The first gear of a toy's walking drive sits on the motor and turns a crown gear at right angles to it, three times slower.

- Motor shaft: plain round steel, 2 mm, ending 9 mm from the motor's front face (the datum). A boss round it stands 1.6 mm high.
- Crown gear: 24 teeth of module 0.5, its axis 13 mm from the datum. Its teeth lie 5.9 to 6.9 mm from that axis, and their tips come within 1.7 mm of the motor shaft's axis.
- Speed 6,600 rpm, either way; torque up to 1.1 mN m.
- Quiet, lightly greased, in a closed box.
- Fitted by a simple hand press; the shaft has no flat.
- 100,000 pieces a year.

A ratio of three against 24 teeth gives eight teeth. So few are undercut; shifting them outward by 0.3 of the module lessens that. The root circle is then 3.05 mm across and clears the crown's tips by nearly 0.2 mm.

Acetal is quiet against a plastic crown and needs little grease. Moulding forms the teeth directly, and the gate is on the free end.

With no flat on the shaft, the grip comes from the press fit. The bore is 1.94 mm, 0.06 mm tight, which stretches it by 3 %. Acetal relaxes under that, but 1.1 mN m at the shaft's 1 mm radius asks only 1.1 N of friction. The ring under the teeth is just 0.55 mm thick, so the bore must be held closely.

The crown's teeth need only 1 mm of width. The pinion is 4.6 mm long for its grip, and it stands from 3.2 to 7.8 mm, clear of the motor's boss.

The model, in OpenSCAD:

```openscad
// Motor pinion. Z = 0 is its end toward the motor, 3.2 mm from the motor's front face; +Z points to the shaft's free end.

$fn = 96;
eps = 0.01;

LEAD = 0.15;  // this pinion's bore has no draft, and a lead-in of 0.15
MODULE = 0.5;
SHIFT = 0.3;
BACKLASH = 0.1;
MOTOR_TEETH = 8;
PIN_PRESS = 1.94;
MOTOR_PINION_L = 4.6;
FLANK_STEPS = 12;

function polar(r, turn) = r * [cos(turn), sin(turn)];

// Centre of the circle through three points.
function arc_centre(a, b, c) =
    let (u = b - a, v = c - a, uu = u * u, vv = v * v)
    a + [v.y * uu - u.y * vv, u.x * vv - v.x * uu] / (2 * cross(u, v));

// Points from a through b to c, on an arc that doesn't cross the -X direction.
function arc(a, b, c, steps = FLANK_STEPS) =
    let (
        m = arc_centre(a, b, c),
        from = atan2(a.y - m.y, a.x - m.x),
        to = atan2(c.y - m.y, c.x - m.x)
    )
    [for (i = [0:steps])
        i == 0 ? a : i == steps ? c : m + polar(norm(a - m), from + (to - from) * i / steps)];

// Involute teeth of 20 degrees, the first on +X; pinions are shifted outward.
module teeth(count, height) {
    shift = count < 17 ? SHIFT : 0;
    pitch = MODULE * count / 2;
    alpha = 20;
    base = pitch * cos(alpha);
    tip = pitch + MODULE * (1 + 0.4 * shift);
    root = pitch - MODULE * (1.25 - shift);
    half = ((MODULE * (PI / 2 + 2 * shift * tan(alpha)) - BACKLASH / 2) / (2 * pitch) + tan(alpha)) * 180 / PI - alpha;
    start_r = max(base, root);
    flank = [for (r = [tip, (start_r + tip) / 2, start_r])
        let (a = acos(min(base / r, 1)))
        polar(r, half - tan(a) * 180 / PI + a)];
    down = arc(flank[0], flank[1], flank[2]);
    up = [for (i = [len(down) - 1:-1:0]) [down[i].x, -down[i].y]];
    foot = atan2(flank[2].y, flank[2].x);
    tooth = concat(
        root < base ? [polar(root, -foot)] : [],
        up,
        down,
        root < base ? [polar(root, foot)] : []
    );

    linear_extrude(height)
        polygon([for (k = [0:count - 1], p = tooth)
            let (turn = 360 * k / count)
            [p.x * cos(turn) - p.y * sin(turn), p.x * sin(turn) + p.y * cos(turn)]]);
}

// A gear's bore, with a lead-in at the end that goes on first.
module bore(d, lead, depth) {
    rotate_extrude()
        polygon([
            [0, -eps],
            [d / 2 + lead + eps, -eps],
            [d / 2, lead],
            [d / 2, depth + eps],
            [0, depth + eps]
        ]);
}

difference() {
    teeth(MOTOR_TEETH, MOTOR_PINION_L);
    bore(PIN_PRESS, LEAD, MOTOR_PINION_L);
}
```
